Two of these per table (600 a year) join a folding leaf to the steel rod it turns on.

Datum: the rod's axis. The rod is 12 mm in diameter and zinc plated. With the leaf raised, its flat underside is 13 mm above the axis, parallel to it; the leaf is 22 mm solid wood, and its top face must stay unbroken. When the leaf is stowed it has turned half a turn, your part points upwards, and the table top slides across 13 mm from the axis on the side away from the leaf. Nothing may touch there.

If someone leans on the leaf's rim, one saddle can be pulled or pushed square to the rod with 270 N. Otherwise it makes half a turn now and then, dry, in a heated room. It should feel free but not rattle.

Acetal runs on plated steel without grease, so the piece is bearing and mounting in one, milled from 25 mm sheet. Over that length 270 N presses on the rod with only 270/(12 × 25) = 0.9 MPa. The bore is 12.3 mm, for 0.3 mm of play.

The sliding top sets the outside. A 10 mm radius round the axis passes it with 3 mm to spare and leaves 3.85 mm of wall. When the leaf pulls away, two such walls carry the load at 1.4 MPa.

Towards the leaf the body widens into a foot 56 mm long and 8 mm thick, with 4.5 mm fillets at the corners. Two countersunk holes, 38 mm apart, stand clear of the round body so that a driver reaches them. Screws of 4 × 25 mm go 17 mm into the leaf and stop 5 mm below its face.

The model, in CadQuery:

```python
"""Saddle."""

import cadquery as cq

CLEAR_4 = 4.5
SINK_4 = 8
PIVOT_DROP = 13
ROD_HOLE = 12.3
BLOCK_T, BLOCK_W, BLOCK_R, BLOCK_SCREW_Y = 25, 56, 10, 19  # BLOCK_T is the thickness of the acetal sheet
SADDLE_FOOT = 8
SADDLE_FILLET = 4.5
BOTH = (-1, 1)

FOOT_Y = PIVOT_DROP - SADDLE_FOOT
SADDLE_HOLES = [(s * BLOCK_SCREW_Y, 0) for s in BOTH]

saddle = (
    cq.Workplane("XY")
    .moveTo(-BLOCK_R, 0)
    .threePointArc((0, -BLOCK_R), (BLOCK_R, 0))
    .lineTo(BLOCK_R, FOOT_Y)
    .lineTo(BLOCK_W / 2, FOOT_Y)
    .lineTo(BLOCK_W / 2, PIVOT_DROP)
    .lineTo(-BLOCK_W / 2, PIVOT_DROP)
    .lineTo(-BLOCK_W / 2, FOOT_Y)
    .lineTo(-BLOCK_R, FOOT_Y)
    .close()
    .extrude(BLOCK_T)
)
saddle = (
    saddle.edges("|Z")
    .edges(cq.selectors.BoxSelector((-BLOCK_R - 1, FOOT_Y - 1, 0), (BLOCK_R + 1, FOOT_Y + 1, BLOCK_T)))
    .fillet(SADDLE_FILLET)
)
saddle = saddle.faces(">Z").workplane(origin=(0, 0, 0)).hole(ROD_HOLE)
saddle = (
    saddle.copyWorkplane(cq.Workplane("XZ", origin=(0, FOOT_Y, BLOCK_T / 2)))
    .pushPoints(SADDLE_HOLES)
    .cskHole(CLEAR_4, SINK_4, 90)
)

result = saddle
```
